We need the fixed upright axis on which an outdoor camera head pans. Heights are from the mounting face.

- Seat at 17: bore 22, 3.5 deep, with four M5 threads 10.5 deep on a 35 mm circle at 45°.
- The turning hub, 50 across, starts at 29. It holds a 25 x 42 x 6 lip seal from 29 to 35.
- Two 6004 bearings (20 x 42 x 12) start at 37 and 56.5, with a spacer between.
- A gear, bore 20, sits from 68.5 to 81 with a 6 x 6 x 10 key centred at 74. Above it come a 2 mm washer and an M20 x 1.5 nut, 10 high.
- Six wires, a 4.4 mm bundle, rise through the centre in bushes made for a 10 mm hole.

The payload bends the spindle with 17 N m at the lower bearing, and the gear puts 8 N m on the key. Damp reaches the seal. 5,000 a year.

Everything here is round about one axis, so I turn it from 303 stainless, which machines well and resists rust under the seal's lip. The keyway is milled and the flange drilled afterwards.

A 21.97 mm pilot centres it in the seat. The 45 mm flange is 5 thick, so M5 socket heads end at 27, 2 mm under the turning hub. Above it a 25 mm collar carries the lip and ends at 37 as the lower bearing's shoulder.

The journal is 20 mm, bored 10 for the bushes. At the lower bearing it bends at 17,000/736 = 23 MPa. The keyway is 3.5 deep, and its straight flank, 4 mm long and 3 high, carries 800 N, or 67 MPa.

A 17.7 mm relief starts at 80.5, just under the gear's top face, so the nut clamps gear and bearings and never runs onto the end of its thread. The thread ends at 94, 1 mm above the nut.

The model, in CadQuery:

```python
"""Spindle. Flanged, and bored straight through for the harness. M20 x 1.5 at the top."""

import cadquery as cq

CLEAR = {2: 2.4, 3: 3.4, 4: 4.5, 5: 5.5}  # clearance holes
LEAD_IN = 0.5
SOCKET_BORE = 22
SOCKET_Z = 17
SPINDLE_PCD = 35
PAN_BEARING = (20, 42, 12)  # 6004
PAN_SEAL = (25, 42, 6)
LOWER_BEARING_Z = 37
SPINDLE_Z0 = 14
SPINDLE_Z1 = 94
SPINDLE_BORE = 10
SPINDLE_FLANGE_D = 45
SPINDLE_FLANGE_T = 5
RELIEF_D, RELIEF_W = 17.7, 3
KEY_W = 6
KEY_L = 10
KEY_Z = 74
KEY_SHAFT_DEPTH = 3.5
GEAR_Z = 72
GEAR_W = 9

COLLAR_D, JOURNAL_D, THREAD_Z = PAN_SEAL[0], PAN_BEARING[0], GEAR_Z + GEAR_W
SPINDLE_PILOT_D, COLLAR_Z = SOCKET_BORE - 0.03, SOCKET_Z + SPINDLE_FLANGE_T


def spindle_profile():
    pilot, flange, collar, journal = SPINDLE_PILOT_D / 2, SPINDLE_FLANGE_D / 2, COLLAR_D / 2, JOURNAL_D / 2
    return [(pilot - LEAD_IN, SPINDLE_Z0), (pilot, SPINDLE_Z0 + LEAD_IN), (pilot, SOCKET_Z), (flange, SOCKET_Z), (flange, COLLAR_Z), (collar, COLLAR_Z),
            (collar, LOWER_BEARING_Z - 1), (collar - 0.5, LOWER_BEARING_Z), (journal, LOWER_BEARING_Z), (journal, THREAD_Z - 0.5), (RELIEF_D / 2, THREAD_Z - 0.5),
            (RELIEF_D / 2, THREAD_Z - 0.5 + RELIEF_W), (journal, THREAD_Z - 0.5 + RELIEF_W), (journal, SPINDLE_Z1 - 1.2), (journal - 1.2, SPINDLE_Z1)]


spindle = (
    cq.Workplane("XZ")
    .polyline([(SPINDLE_BORE / 2, SPINDLE_Z0), *spindle_profile(), (SPINDLE_BORE / 2, SPINDLE_Z1)])
    .close()
    .revolve(360, (0, 0), (0, 1))
)
spindle = (
    spindle.copyWorkplane(cq.Workplane("XY", origin=(0, 0, COLLAR_Z)))
    .polarArray(SPINDLE_PCD / 2, 45, 360, 4)
    .hole(CLEAR[5], SPINDLE_FLANGE_T)
)
keyway = (
    cq.Workplane("YZ", origin=(JOURNAL_D / 2 - KEY_SHAFT_DEPTH, 0, KEY_Z))
    .slot2D(KEY_L, KEY_W, 90)
    .extrude(KEY_W)
)

result = spindle.cut(keyway)
```
